The floor of a wheeled reception robot ties its mast, battery and two drive modules together, with its underside 35 mm above the ground. From the robot's centre line, the mast's three feet stand 48 mm behind, at 0 and 183 mm to each side, each with two M6 threads 98 mm apart fore and aft. The modules' plates lie against the underside and need M6 threads 88 mm out, 142 and 215 mm ahead. The outer feet's screws pass through them too, and a lip along each plate carries its module's push back to that foot. Each module leaves downward: its motor reaches in to 75 mm from the centre between 15 and 95 mm ahead, and its rocker to 108 mm from there to 315 mm ahead, with a tail 198 mm out that runs back to 48 mm behind. Castors sweep 140 mm circles centred 152 out, 315 ahead and 103 out, 152 behind. A 4.3 kg battery, 140 wide, stands from 12 to 222 mm ahead. Its straps take M4 screws 86 mm out, 114 and 170 ahead, and its stop M5 screws 14 mm out, 300 ahead; the stop also carries a lidar, on two M3 screws 28 mm apart, 396 ahead. Three sensor pods and three blocks for the skirt's covers stand along the edge, each on two 3.5 mm tapping screws from below. A module presses up with 90 N, at worst 180 N. The skirt leaves 430 mm ahead and 250 behind; 30 are needed a year.

Everything mounts on one level, and the lips of the modules' plates carry their push to the mast, so a flat plate will do: 4 mm 5052, cut by laser with no bends. Its outline follows the skirt.

- The drive bays come in to 72 mm beside the motors, 102 mm beside the rockers and 197 mm beside their tails. That leaves 3, 6 and 1 mm for a module to drop out, so it must be lowered straight.
- The castor wells are 154 mm across, 7 mm clear of the sweep all round. They open to the edge through 100 mm mouths; a closed well would leave a thin strip of sheet or none.
- The six foot holes are 6.6 mm, for M6 screws from below.
- The modules' threads are press nuts in 8.7 mm holes, since 4 mm of soft sheet gives M6 only four turns. Smaller press nuts take the battery's straps and its stop.
- Twelve 4 mm holes pass the tapping screws of pods and blocks. Two of 6 mm take the heads of the lidar's screws, which locate the battery's stop.
- Rounded windows let cables and air through.

CAD program (build123d, mm):

```python
"""Chassis."""

import math
from bisect import bisect
from functools import cache
from itertools import accumulate
from build123d import *

AXLE_Y = -55
TRUNK = [(225, 116, 98, 92, 3.2), (330, 115, 100, 92, 3.2), (405, 118, 102, 94, 3.1), (480, 127, 106, 97, 3.0), (552, 141, 111, 101, 2.9),
         (622, 157, 115, 104, 2.8), (690, 165, 116, 105, 2.8), (745, 163, 114, 105, 2.8), (800, 164, 113, 105, 2.9), (887, 172, 112, 105, 3.0),
         (948, 183, 113, 106, 3.1), (1008, 198, 117, 107, 3.1), (1058, 211, 120, 108, 3.1), (1106, 215, 120, 107, 3.1), (1150, 210, 115, 101, 3.1),
         (1178, 190, 100, 86, 3.0), (1194, 160, 78, 66, 2.8), (1204, 112, 48, 42, 2.5), (1209, 22, 10, 10, 2.2)]
DRAFT = 3
RUN_OUT = 14  # the skins run this far past their trim lines
ANKLE_Z = 248
SKIRT_Z, DECK_Z = 22, 100
BASE_PLAN = [(0, 434), (15, 441), (30, 436), (45, 388), (60, 333), (75, 302), (90, 284), (105, 262), (120, 262), (135, 272), (150, 271), (165, 260), (180, 255)]  # degrees from the front, radius
BASE_RISE = [(0, 0, 0), (0.025, 0.4, 0), (0.065, 0.72, 0), (0.15, 0.93, 0), (0.32, 1, 0), (0.6, 1, 0.04), (0.8, 1, 0.2), (0.93, 1, 0.55), (1, 1, 1)]  # way from skirt to ankle, share of the deck's height, flare
LOBE = (238, AXLE_Y, 92, 125, 95)  # wheel arch: x, y, half width, half length, height
INSTEP = (0, -150, 140, 210, 114)
HEEL = (0, 170, 85, 90, 28)
TOES = (150, -340, 105, 95, 30)  # over the front castors
TOE_SEAM_Y = -270


def grid(du, dv, centre=(0, 0)):
    return [(centre[0] + a * du / 2, centre[1] + b * dv / 2) for a in ((1, -1) if du else (0,)) for b in ((1, -1) if dv else (0,))]


def both(*spots):
    return [(side * u, v) for u, v in spots for side in (1, -1)]


CLEAR = {3: 3.4, 4: 4.5, 5: 5.5, 6: 6.6}
CAP_HEAD = {3: (5.5, 2.5), 4: (7, 3), 5: (8.5, 4), 6: (10, 5)}  # ISO 4762: head, key
CLINCH = {4: (5.4, 7.9, 2), 5: (6.4, 8.7, 2), 6: (8.7, 11, 4)}  # hole, body, height
CHASSIS_Z, CHASSIS_T, CHASSIS_IN = 35, 4, 9
FLOOR = CHASSIS_Z + CHASSIS_T
DRIVE_BAY = [(400, 111), (197, 111), (197, -10), (72, -10), (72, -100), (102, -100), (102, -315), (400, -450)]  # cut out of each side of the chassis
CHASSIS_WINDOWS = {(124, 52): both((92, 34)), (32, 50): both((48, -386)), (80, 44): [(0, -260)], (22, 26): [(5, 196)]}  # they let air and cables in
DRIVE_OUT = 209
DRIVE_BOLTS = both((88, -142), (88, -215))
FRONT_CASTOR, REAR_CASTOR, CASTOR_WELL, WELL_MOUTH, WELL_MOUTH_TURN = (152, -315), (103, 152), 154, 100, 54
STRAP_Y = (-114, -170)
STRAP_X = 86
LIDAR_Y, LIDAR_HOLES = -396, grid(28, 0)
BATTERY_STOP_HOLES = both((14, TOE_SEAM_Y - 30))
POD_TURNS = (13, -13, 54, -54, -173)
POD_IN = 23
POD_SCREWS = [(-7, 12.5), (-19, -12.5)]
COVER_TURNS = ((47.5, 44), (121, 126.5))  # at the toe seam and at the heel seam: the base cover's screw, then the loose cover's
COVER_SCREW_Z = 50
COVER_BLOCK_SCREWS = ([(-23, 9), (-23, -9)], [(-22, 0), (-15, 22)])
HEEL_BLOCK_SCREWS = [(1, 232), (39, 232)]
TUBE = 40
MAST_Y = 8
FEET = both((183, MAST_Y + TUBE))
MIDDLE_FOOT = (0, MAST_Y + TUBE)
FOOT_HOLES = grid(0, 98)


def fair(rows, knots=None):
    """A natural cubic spline through rows, as a function of the knots (the first column, if none are given)."""
    knots = knots or [r[0] for r in rows]
    h = [b - a for a, b in zip(knots, knots[1:])]
    columns = []
    for v in zip(*rows):
        up, m = [0], [0]
        for k in range(1, len(h)):
            pivot = 2 * (h[k - 1] + h[k]) - h[k - 1] * up[-1]
            m.append((6 * ((v[k + 1] - v[k]) / h[k] - (v[k] - v[k - 1]) / h[k - 1]) - h[k - 1] * m[-1]) / pivot)
            up.append(h[k] / pivot)
        m.append(0)
        for k in range(len(h) - 1, 0, -1):
            m[k] -= up[k] * m[k + 1]
        columns.append((v, m))

    def at(s):
        k = min(max(bisect(knots, s) - 1, 0), len(h) - 1)
        b = (s - knots[k]) / h[k]
        a = 1 - b
        return [a * v[k] + b * v[k + 1] + ((a ** 3 - a) * m[k] + (b ** 3 - b) * m[k + 1]) * h[k] ** 2 / 6 for v, m in columns]
    return at


def spaced(rows, step, sizes=3):
    """Rows at even steps along the fair curve through the given ones."""
    knots = [0, *accumulate(math.dist(a[:sizes], b[:sizes]) for a, b in zip(rows, rows[1:]))]
    curve, count = fair(rows, knots), round(knots[-1] / step)
    return [curve(knots[-1] * k / count) for k in range(count + 1)]


def fade(distance, width):
    """1 up to a distance of 0, easing to 0 over the width."""
    t = min(max(distance / width, 0), 1)
    return 1 - t * t * (3 - 2 * t)


def mound(u, v, power=1.0):
    return math.exp(-(u * u + v * v) ** power)


def legs_relief(x, z, y):
    """The groove between the legs and the two folds of the groin."""
    across, fold = math.hypot(x, 4) - 4, 636 + 0.2 * math.hypot(x, 8) + x * x / 520
    open_by = fade(430 - z, 150)
    y -= 14 * open_by * fade(z - 625, 35) * max(1 - across / (16 + 26 * fade(600 - z, 330)), 0) ** 1.6
    y -= 7 * mound(0, (z - fold) / (13 if z > fold else 24)) * fade(abs(x) - 105, 60) * (1 - 0.7 * mound(x / 18, 0))
    return y


def calves_relief(x, z, y):
    return y - 9 * mound(x / 18, 0) * fade(abs(z - 470) - 70, 110)


def trunk_quarter(row, side, relief, count):
    """Points from the middle of the front (side -1) or the back (1) to the side seam."""
    z, half, front, back, n = row
    deep, lean = front if side < 0 else back, math.tan(math.radians(DRAFT))
    face = 150 * half / (half ** 8 + 178 ** 8) ** (1 / 8) / (half - lean * deep)
    start = math.asin(face ** (n / 2))
    shares = [face * k / count for k in range(count)]
    pairs = [(u, (1 - u ** n) ** (1 / n)) for u in shares]
    top = math.cos(start) ** (2 / n)
    pairs += [((1 - v ** n) ** (1 / n), v) for v in (top * (1 - (k / 10) ** 1.3) for k in range(11))]
    spots = [((half - lean * deep * v) * u, deep * v, v) for u, v in pairs]
    return [(x, side * (y + (relief(x, z, y) - y) * fade(0.5 - v, 0.5) * fade(z - 1176, 18))) for x, y, v in spots]


def trunk_ring(z, count=16):
    row = fair(spaced(TRUNK, 10))(z)
    half = trunk_quarter(row, -1, legs_relief, count) + trunk_quarter(row, 1, calves_relief, count)[-2::-1]
    return [Vector(x, y, z) for x, y in [(-x, y) for x, y in half[:0:-1]] + half[:-1]]


def deck_height(x, y):
    swells = [high * mound((abs(x) - cx) / wide, (y - cy) / long, 1.6) for cx, cy, wide, long, high in (LOBE, INSTEP, HEEL, TOES)]
    return DECK_Z + sum(s ** 3 for s in swells) ** (1 / 3)


def skirt_radius(degrees):
    return fair([(-a, r) for a, r in BASE_PLAN[3:0:-1]] + BASE_PLAN + [(360 - a, r) for a, r in BASE_PLAN[-2:-5:-1]])(abs(degrees))[1]


@cache
def ankle_radius():
    ring = trunk_ring(ANKLE_Z)
    return fair([(math.degrees(math.atan2(p.X, -p.Y)), math.hypot(p.X, p.Y)) for p in ring[1:]] + [(180, ring[0].Y)])


def base_line(turn):
    """From the skirt over wheel arch or instep up to the ankle, run out at both ends."""
    outer, inner, way = skirt_radius(turn), ankle_radius()(abs(turn))[1], Vector(math.sin(math.radians(turn)), -math.cos(math.radians(turn)))
    line = []
    for share, rise, flare in spaced([(3 * a, b, c) for a, b, c in BASE_RISE], 0.11):
        p = way * (outer + (inner - outer) * share / 3)
        z = SKIRT_Z + rise * (deck_height(p.X, p.Y) - SKIRT_Z)
        line.append(p + Vector(0, 0, z + flare * (ANKLE_Z - z)))
    lean = (line[-1] - line[-2]) / (line[-1].Z - line[-2].Z)
    return [line[0] + way - Vector(0, 0, RUN_OUT), *line, line[-1] + lean * 4, line[-1] + lean * 8]


def on_base(turn, z=None, y=None):
    """On the base's skin, at a height of the skirt or at a y of the instep, with Z pointing out of it."""
    def point(turn, further):
        line = [tuple(p) for p in base_line(turn)[1:9 if z else -8]]
        return Vector(fair(line, [p[2 if z else 1] for p in line])((z or y) + further))
    along = point(turn + 0.5, 0) - point(turn - 0.5, 0)
    return Plane(point(turn, 0), along, along.cross(point(turn, 2) - point(turn, -2))).location


BELOW = (Align.CENTER, Align.CENTER, Align.MAX)
CUT = Mode.SUBTRACT


def level(z):
    return Plane.XY.offset(z)


def holes(plane, spots, d, depth):
    with Locations(*[plane.location * Pos(*spot) for spot in spots]):
        Cylinder(d / 2, depth, align=BELOW, mode=CUT)


def about(centres, spots):
    return [(cu + u, cv + v) for cu, cv in centres for u, v in spots]


def drive_side(place):
    """0 for a place at the skirt on the left drive plate, 1 on the right one, None on the chassis."""
    x, y, _ = place.position
    return int(x < 0) if abs(x) > DRIVE_OUT and y < AXLE_Y else None


def standing(place):
    return Pos(0, 0, FLOOR if drive_side(place) is None else CHASSIS_Z) * place


def at_skirt(turn, inward):
    """On the chassis or a drive plate, so far inside the skirt, with X pointing outward."""
    return standing(Rot(0, 0, turn - 90) * Pos(round(skirt_radius(turn)) - inward, 0))


def plan(places, spots=((0, 0),)):
    return [tuple((place * Pos(*spot)).position)[:2] for place in places for spot in spots]


PODS = [at_skirt(turn, POD_IN) for turn in POD_TURNS]
FIXED_SEATS, LOOSE_SEATS = ([on_base(side * turns[k], COVER_SCREW_Z) for turns in COVER_TURNS for side in (1, -1)] for k in (0, 1))
COVER_BLOCK_AT = [standing(Plane(tuple((a.position + b.position) / 2)[:2], (*tuple(a.z_axis.direction + b.z_axis.direction)[:2], 0), (0, 0, 1)).location)
                  for a, b in zip(FIXED_SEATS[::2], LOOSE_SEATS[::2])]
FRONT_BLOCK_SCREWS, REAR_BLOCK_SCREWS = (both(*plan([place], spots)) for place, spots in zip(COVER_BLOCK_AT, COVER_BLOCK_SCREWS))
CHASSIS_TAPPING = plan([pod for pod in PODS if drive_side(pod) is None], POD_SCREWS) + REAR_BLOCK_SCREWS + HEEL_BLOCK_SCREWS
LIDAR_SCREWS = about([(0, LIDAR_Y)], LIDAR_HOLES)
STRAP_SCREWS = both(*[(STRAP_X, y) for y in STRAP_Y])


def floor_plan():
    """What the skirt leaves for chassis and drive plates, less the castors' wells, which open towards it."""
    edge, castors = plan([at_skirt(turn, CHASSIS_IN) for turn in range(-170, 190, 10)]), both(FRONT_CASTOR, REAR_CASTOR)
    with BuildSketch() as outline:
        with BuildLine():
            for k in range(0, len(edge), 2):
                ThreePointArc(*(edge + edge)[k:k + 3])
        make_face()
        with Locations(*castors):
            Circle(CASTOR_WELL / 2, mode=CUT)
        with Locations(*[Pos(x, y) * Rot(0, 0, math.copysign(WELL_MOUTH_TURN if x > 0 else 180 - WELL_MOUTH_TURN, y)) for x, y in castors]):
            Rectangle(CASTOR_WELL, WELL_MOUTH, align=(Align.MIN, Align.CENTER), mode=CUT)
    return outline.sketch


outline = floor_plan()
with BuildPart() as chassis:
    with BuildSketch(level(CHASSIS_Z)):
        add(outline)
        for side in (1, -1):
            Polygon(*[(side * x, y) for x, y in DRIVE_BAY[::side]], align=None, mode=CUT)
        fillet([v for v in vertices() if (round(abs(v.X), 2), round(v.Y, 2)) in DRIVE_BAY], CHASSIS_T)
        for size, spots in CHASSIS_WINDOWS.items():
            with Locations(*spots):
                RectangleRounded(*size, 10, mode=CUT)
    extrude(amount=CHASSIS_T)
    top = level(FLOOR)
    holes(top, about([*FEET, MIDDLE_FOOT], FOOT_HOLES), CLEAR[6], CHASSIS_T)
    for spots, thread in ((DRIVE_BOLTS, 6), (BATTERY_STOP_HOLES, 5), (STRAP_SCREWS, 4)):
        holes(top, spots, CLINCH[thread][0], CHASSIS_T)
    holes(top, CHASSIS_TAPPING, 4, CHASSIS_T)
    holes(top, LIDAR_SCREWS, CAP_HEAD[3][0] + 0.5, CHASSIS_T)  # the heads of the lidar's screws locate the battery stop

result = chassis.part
```
